Design the piece that takes the pilot's control tube at an actuator's front end. It holds a spherical bearing and turns about a bolt on the piston rod.

The datum is the centre of a 6.02 mm cross pin on the rod's axis, pressed into this piece and flared at its tail. The bearing's centre is 35 mm ahead, at the same height. Its race is 28.58 mm across and 10 mm wide, with lips to be staked over. The tube's clevis reaches 17 mm around that centre, with 19.05 mm between its arms.

The pivot bolt is 4.72 mm, 23.2 mm above the datum, with 19.1 mm of plain shank. A lever 10.9 mm wide and 11 mm deep, centred on the datum, sits inside and shares bolt and pin. Inside that, a fixed boss of 8 mm radius comes up to 1.1 mm closer. The pin runs through an 8.2 mm hole in this boss, which stops the swing either way and then takes the pin's load to the rod.

Load: 4.45 kN through the bearing, push or pull. In this piece, play at bolt and pin must stay near 0.01 mm. Outdoors, -54 to +82 °C. 300 a year.

Bearing, pin and rod lie in one line at rest, so nearly all the load goes from ring to pin and the pivot bolt carries little.

The ring is 37.5 mm across and as wide as the race. Its wall is 4.5 mm, and 4.45 kN puts 50 MPa in it. The seat is 28.55 mm, for a light press, with chamfers for the staked lips.

Behind the ring the block widens to 19.2 mm, starting 18 mm from the bearing's centre, clear of the tube's clevis. An 11.1 mm slot takes the lever and leaves 4.05 mm cheeks. Its floor is 9.5 mm ahead of the pin, which clears the boss by 0.4 mm at full swing. The web in front is 7.5 mm deep and sees about 41 MPa in bending.

The fork is milled from 420 stainless and hardened, so its holes keep their size. They are ground afterwards: 4.73 mm for the bolt, and 6 mm for the pin, countersunk on both sides for its head and flare.

The part in CadQuery (millimetres):

```python
"""Input fork."""

from math import sqrt
import cadquery as cq

EDGE = 0.5  # lead-in chamfers
PIVOT_Z = 23.2
RING_Y = -35
RING_D = 37.5
RING_W = 10
RACE_D = 28.58
FORK_W, FORK_FRONT, FORK_TOP, FORK_BOTTOM, FORK_EDGE = 19.2, -17, 16.5, -12.5, 0.8
FORK_SLOT, FORK_THROAT, FORK_EAR_W, FORK_EAR_TOP, FORK_EAR_CUT, FORK_BLEND = 11.1, -9.5, 13, 30.2, 2.4, 4.5
BOLT_HOLE = 4.73
RACE_GRIP = 0.03  # taken off the hole, as the bearing is bought
STOP_PIN_HOLE = 6
STOP_PIN_HEAD_D = 7.2


def fork_side():
    half, cut = FORK_EAR_W / 2, FORK_EAR_CUT
    roots = [(RING_Y + sqrt((RING_D / 2) ** 2 - z**2), z) for z in (FORK_TOP, FORK_BOTTOM)]
    corners = [(-half, FORK_TOP), (half, FORK_BOTTOM), *roots]
    return (
        cq.Workplane("YZ")
        .polyline([(RING_Y, FORK_BOTTOM), (half, FORK_BOTTOM), (half, FORK_EAR_TOP - cut), (half - cut, FORK_EAR_TOP), (cut - half, FORK_EAR_TOP),
                   (-half, FORK_EAR_TOP - cut), (-half, FORK_TOP), (RING_Y, FORK_TOP)])
        .close()
        .extrude(FORK_W / 2, both=True)
        .moveTo(RING_Y, 0)
        .circle(RING_D / 2)
        .extrude(FORK_W / 2, both=True)
        .edges("|X")
        .filter(lambda e: any(abs(e.Center().y - y) < 0.01 and abs(e.Center().z - z) < 0.01 for y, z in corners))
        .fillet(FORK_BLEND)
    )


ring_sides = (
    cq.Workplane("XY")
    .pushPoints([(side * (RING_W + FORK_W) / 2, FORK_FRONT - RING_D) for side in (-1, 1)])
    .box(FORK_W, 2 * RING_D, 2 * RING_D)
)
slot = cq.Workplane("XY").box(FORK_SLOT, RING_D, 3 * RING_D, centered=(True, False, True)).translate((0, FORK_THROAT, 0))

fork = (
    fork_side()
    .cut(ring_sides)
    .edges("|Z")
    .filter(lambda e: abs(e.Center().y - FORK_FRONT) < 0.01 and abs(e.Center().x) > RING_W / 2 + 1)
    .chamfer(FORK_EDGE)
    .cut(slot)
)

# bearing seat
race_hole = RACE_D - RACE_GRIP
fork = (
    fork.copyWorkplane(cq.Workplane("YZ", origin=(RING_W / 2, 0, 0)))
    .pushPoints([(RING_Y, 0)])
    .hole(race_hole)
    .edges("%CIRCLE")
    .filter(lambda e: abs(e.radius() - race_hole / 2) < 0.01)
    .chamfer(EDGE + RACE_GRIP / 2)
)

# pivot bolt
right = cq.Workplane("YZ", origin=(FORK_W / 2, 0, 0))
left = cq.Workplane("ZY", origin=(-FORK_W / 2, 0, 0))
fork = fork.copyWorkplane(right).pushPoints([(0, PIVOT_Z)]).cskHole(BOLT_HOLE, BOLT_HOLE + 0.6, 90)

# stop pin
for side in (right, left):
    fork = fork.copyWorkplane(side).pushPoints([(0, 0)]).cskHole(STOP_PIN_HOLE, STOP_PIN_HEAD_D, 90, depth=FORK_W / 2)

result = fork
```
